The arms of our drone are carbon tubes, 40 mm outside and 37 mm inside, and they are clamped from outside in two places. Design one piece that backs the wall from within at both.

At the hub, the clamp's mouth lies 17 mm beyond a ring that goes into the tube's end afterwards, and the arm bends there with 98 N m at full thrust. Further out, two bands 6 mm wide and 21 mm apart, centre to centre, hold a landing leg. The piece is slid in from the tube's end, up to 200 mm deep. Power leads pass through it, and the ring next to it has a 26 mm bore, so leave at least that much. The tubes stay dry inside. Eight go in each aircraft, 3,200 a year.

A plain ring does both jobs. The two bands cover 21 + 6 = 27 mm, so I make it 30 mm long. Set against the neighbouring ring at the hub, the same length reaches 13 mm beyond the clamp's mouth, where the wall is bent hardest.

The outside is 36.9 mm, which leaves 0.05 mm all round for adhesive, and 0.5 mm chamfers keep the edges from scraping it off on the way in. The 33 mm bore gives a wall of 1.95 mm, thicker than the carbon that it supports, and leaves the leads more room than the 26 mm ring beside it.

It is turned from 6061 tube and parted off, so little metal is wasted. Anodising keeps the aluminium from corroding against the carbon.

CAD program (CadQuery, mm):

```python
"""Tube liner."""

import cadquery as cq

LEAD_IN = 0.5  # chamfer
RING_D = 36.9
TUBE_LINER_BORE, TUBE_LINER_LENGTH = 33, 30  # backs the tube under the hub's mouth and under the leg's bands


def about_arm(*points):
    """A piece that is round about the arm's axis, from its (x, radius) section."""
    return cq.Workplane("XY").polyline(points).close().revolve(360, (0, 0, 0), (1, 0, 0))


x, r = TUBE_LINER_LENGTH / 2, RING_D / 2
liner = about_arm(
    (-x, TUBE_LINER_BORE / 2),
    (x, TUBE_LINER_BORE / 2),
    (x, r - LEAD_IN),
    (x - LEAD_IN, r),
    (LEAD_IN - x, r),
    (-x, r - LEAD_IN),
)

result = liner
```
